We need the tension member that ties the front cup of a caulking gun to its body. Two are used, one above and one below the cartridge, so 400,000 a year.

Measure from the body's front face, on the rod's axis. The body offers a seat 25.7 mm from the axis, 15 mm wide and running 24 mm back, with two aluminium studs of 5.2 mm diameter at 6 and 16.5 mm. The studs can be spread to 5.8 mm. The steel cup is 54 mm outside and 13 mm deep. Its front face lies 231.5 mm ahead of the datum and has a 27 mm central opening that must stay clear.

A 50 mm cartridge lies between the two members. The cup is pushed forward with up to 1,200 N, shared equally. The gun is used outdoors and sold on price.

The load is 600 N of plain tension over a long, straight run, so flat strip is enough: S355, 15 x 1.5 mm, used at its own width so that a progressive die only pierces, bends and crops it. Powder coating keeps off the rust.

Two 5.3 mm holes fit the studs. The section beside a hole carries 600 / (9.7 x 1.5) = 41 MPa. The holes stand 4.85 mm from the strip's long edges and 3.85 mm from its end, well clear for piercing.

At the front the strip turns in over the cup and reaches 5 mm inward, well short of the opening. The inside bend radius is 1.5 mm, one thickness. This lip locates the cup and takes part of the thrust. Alone it would see about 600 x 5 / 5.63 = 530 MPa, above the steel's 355, so the strap is also spot welded to the cup's side.

The cup is 1.3 mm further from the axis than the seat. The strap opens out by 0.3 degrees to meet it.

The part in OpenSCAD (millimetres):

```openscad
// Strap, drawn straight. x = 0 is the body's front face, with the cup toward -x;
// z = 0 is the seat, 25.7 mm from the rod's axis, which lies toward +z.

$fn = 96;
eps = 0.01;

OPENING = 230;  // cup floor to body, for the 310 ml cartridge of 49 to 50 x 215 to 217
FLANGE_W = 15;
STUDS = [6, 16.5];
STUD_D = 5.2;  // nearly the head's size: die-cast aluminium bears only a light upset
STRAP_T = 1.5;
STRAP_END = 23;
STRAP_LIP = 6.5;
STRAP_R = 1.5;
STRAP_W = FLANGE_W;
STRAP_HOLE = STUD_D + 0.1;
CUP_T = 1.5;
CUP_FRONT = -OPENING - CUP_T;

front = CUP_FRONT - STRAP_T;
lip = STRAP_LIP - STRAP_T;
bend = [CUP_FRONT + STRAP_R, STRAP_R];  // centre of both bend radii

// points of an arc about c, from angle a to angle b
function arc(c, r, a, b, n = $fn / 4) =
    [for (i = [0:n]) let (t = a + (b - a) * i / n) c + r * [cos(t), sin(t)]];

module profile() {
    polygon(concat(
        [[STRAP_END, 0], [STRAP_END, -STRAP_T]],
        arc(bend, STRAP_R + STRAP_T, 270, 180),
        [[front, lip], [CUP_FRONT, lip]],
        arc(bend, STRAP_R, 180, 270)
    ));
}

module strap() {
    difference() {
        rotate([90, 0, 0])
            linear_extrude(height = STRAP_W, center = true)
                profile();
        for (x = STUDS)
            translate([x, 0, -STRAP_T - eps])
                cylinder(d = STRAP_HOLE, h = STRAP_T + 2 * eps);
    }
}

strap();
```
